An operator pushes and steers a loaded cart of about 445 kg by this handle, with up to 250 N. The bar's middle should lie 850 mm above the floor. It is carried by the cart's two side walls, 3 mm thick, whose middles are 437 mm apart. They are slotted to receive it on a line that leans back 15 degrees. The sloping desk between the walls crosses that line 105 mm below the bar, and at least 80 mm of hold is wanted beneath the desk. The desk is notched at both side edges to let the legs through; the notches' inner ends are 399.5 mm apart. Gloved hands must fit between bar and desk. The workshop needs 20 a year.

A single U of tube gives the bar and both legs with two bends and no joint in the grip. The tube is 26.9 × 2.3 mm S235, a standard pipe size that a gloved hand closes round.

The legs stand 428 mm apart between centres, so each tube straddles its wall and can be welded along both sides of the slot. Each leg is 198 mm long from the bar's centreline, which puts about 92 mm below the desk.

The bends have an 80 mm radius, three times the diameter. They end more than 20 mm above the desk, so only straight tube enters the slots. Half of 250 N at 105 mm is 13 N·m, or 13 MPa on the tube's 1,010 mm³ section modulus. Grip size and weld length settle the tube, not strength.

CAD program (FreeCAD, mm):

```python
"""Handle, lying flat: the origin is the middle of the bar's centreline, and the legs run toward -Y."""

import math

import FreeCAD as App
import Part
from FreeCAD import Vector

HANDLE_D, HANDLE_WALL, HANDLE_R = 26.9, 2.3, 80
HANDLE_X = 214
HANDLE_LEG = 198

start = Vector(-HANDLE_X, -HANDLE_LEG, 0)
end = Vector(HANDLE_X, -HANDLE_LEG, 0)
bend_x = HANDLE_X - HANDLE_R
mid = HANDLE_R * math.sqrt(0.5)

left_bend = Part.Arc(
    Vector(-HANDLE_X, -HANDLE_R, 0),
    Vector(-bend_x - mid, -HANDLE_R + mid, 0),
    Vector(-bend_x, 0, 0),
)
right_bend = Part.Arc(
    Vector(bend_x, 0, 0),
    Vector(bend_x + mid, -HANDLE_R + mid, 0),
    Vector(HANDLE_X, -HANDLE_R, 0),
)
path = Part.Wire([
    Part.makeLine(start, Vector(-HANDLE_X, -HANDLE_R, 0)),
    left_bend.toShape(),
    Part.makeLine(Vector(-bend_x, 0, 0), Vector(bend_x, 0, 0)),
    right_bend.toShape(),
    Part.makeLine(Vector(HANDLE_X, -HANDLE_R, 0), end),
])


def rod(radius):
    profile = Part.Wire([Part.makeCircle(radius, start, Vector(0, 1, 0))])
    return path.makePipeShell([profile], True, False)


handle = rod(HANDLE_D / 2).cut(rod(HANDLE_D / 2 - HANDLE_WALL))

result = handle
Part.show(result)
```
